A drone's wing has thin skins, 0.8 mm of ABS, that buckle unless something holds them apart. This web does so along one line of the inner wing, running spanwise. Measure x outward from the aircraft's middle and z up from the wing's chord plane. At x = 106 mm the skins' inner faces lie at z = -13.4 and 24.4; at x = 377 mm, at -11.8 and 23.6, with a slight curve between. A connector box ends at x = 101 mm and a solid rib begins at 377.5 mm. A rib 10 mm thick crosses at x = 235 mm; it is in place first, with a notch 5.1 mm wide, open at the top down to mid-height. The web is then lowered in and bonded to both skins. It carries only the small forces that keep the skins flat, and every gram counts. We need 120 a year, one for each wing.

The load is light and spread along the whole edge, so hard foam is enough, and 5 mm of thickness gives each skin a bonding strip. Solid plastic of the same height would be far heavier for no gain.

The web runs from x = 106 to 377 mm, which leaves 5 mm to the connector box and 0.5 mm to the solid rib. Its height falls from about 38 to 35 mm. The edges follow the skins in eight straight steps, and the adhesive fills what little is left of the curve.

At x = 235 mm a notch 10.1 mm wide is cut from the lower edge to mid-height. It meets the rib's own notch, so the two halve together and the web stands upright by itself while the adhesive cures.

All of this is a flat outline, so it is laser-cut from sheet without any tool. PVC foam is the exception: it gives off hydrogen chloride under a laser, so a sheet of it is cut with a knife or a router. Turned over, the same piece fits the other wing.

The model, in FreeCAD:

```python
"""Inner first web. It lies flat: x along the span, y upward (the brief's z). In the wing's own sizes and functions y runs aft."""

import math
import FreeCAD as App
import Part
from FreeCAD import Vector

ROOT_LEAD, ROOT_TRAIL = -252, 214  # the edges, carried on to the centre line
LEAD_SWEEP, TRAIL_SWEEP = 11.3, 2.5
THICK, CAMBER, EDGE = 0.09, 0.015, 1.0  # reflexed section, and its added trailing edge
ROOT_X, ROOT_SLANT = 79, 6.6  # the root seam at y = 0
TIP_X = 948
SKIN = 0.8
SPIGOT = 9
FOAM = 10
FOAM_RIBS = (235, 575, 825)
WEBS, WEB_T = (-50, 4, 54, 124), 5  # y of the foam webs that keep the skins from buckling
HINGE_RIB_X = 455
HINGE_RIB = 3
SERVO_RIB_W = 10
HINGE_X = 700
PLUG_Y = -18
PLUG_Z = 5
PLUG_GAP = 6.7
PLUG_FLANGE = (39, 12.5, 0.8)
CARRIER_EAR = 2.5
BOBBIN = (8, 11.5)
BOOM_X = 390
BOOM_PLUG_PAD = (25, 66)


def tan(degrees):
    return math.tan(math.radians(degrees))


def lead_y(x):
    return ROOT_LEAD + x * tan(LEAD_SWEEP)


def trail_y(x):
    return ROOT_TRAIL + x * tan(TRAIL_SWEEP)


def root_x(y):
    return ROOT_X - y * tan(ROOT_SLANT)


PLUG_X = root_x(PLUG_Y)
PLUG_SEAT = PLUG_GAP / 2 + PLUG_FLANGE[2]


def foil_point(t, chord, thick, camber, edge, inset=0.0):
    """A point of a section: t runs from 1 (trailing edge, above) through 0 (nose) to -1 (below)."""
    def plain(t):
        s = t * t
        half = 5 * thick * chord * (0.2969 * abs(t) - 0.126 * s - 0.3516 * s**2 + 0.2843 * s**3 - 0.1015 * s**4) + edge * s / 2
        return Vector(s * chord, camber * chord * 9.5 * s * (1 - s) ** 3 + math.copysign(half, t), 0)

    way = (plain(t + 1e-4) - plain(t - 1e-4)).normalize()
    return plain(t) + Vector(way.y, -way.x, 0) * inset


def wing_depth(x, y):
    """The heights of the lower and the upper skin's inner face."""
    chord = trail_y(x) - lead_y(x)
    return [foil_point(side * math.sqrt((y - lead_y(x)) / chord), chord, THICK, CAMBER, EDGE, SKIN).y for side in (-1, 1)]


BOBBIN_FLOOR = -CARRIER_EAR - BOBBIN[1]

ROOT_PLUG = Vector(PLUG_X + PLUG_SEAT, PLUG_Y, PLUG_Z)


def crossing(x, y):
    """The height at which a rib and a web are halved into each other."""
    return sum(wing_depth(x, y)) / 2


def web_ends(y, outer):
    """The webs stop at the plug's box and the boom rib; only the outer first web ends earlier, where the nose's curve stiffens the skins."""
    if outer:
        return BOOM_X + BOOM_PLUG_PAD[0] / 2 + 0.5, FOAM_RIBS[2] + 25 if y == WEBS[0] else TIP_X - SPIGOT - 2
    return round(ROOT_PLUG.x - BOBBIN_FLOOR if y in WEBS[:2] else root_x(y) + SPIGOT) + 7, BOOM_X - BOOM_PLUG_PAD[0] / 2 - 0.5


y = WEBS[0]
outer = False

first, last = web_ends(y, outer)
ribs = [(x, FOAM) for x in FOAM_RIBS] + [(HINGE_RIB_X + HINGE_RIB / 2, HINGE_RIB), (HINGE_X, SERVO_RIB_W + 0.4)]
stations = [first + (last - first) * k / 8 for k in range(9)]

points = [Vector(x, wing_depth(x, y)[0], 0) for x in stations]
points += [Vector(x, wing_depth(x, y)[1], 0) for x in reversed(stations)]
web = Part.Face(Part.makePolygon(points + [points[0]])).extrude(Vector(0, 0, WEB_T))
for x, thick in ribs:
    if first < x < last:
        width = thick + 0.1
        web = web.cut(Part.makeBox(width, 30, WEB_T, Vector(x - width / 2, crossing(x, y) - 30, 0)))

result = web
Part.show(result)
```
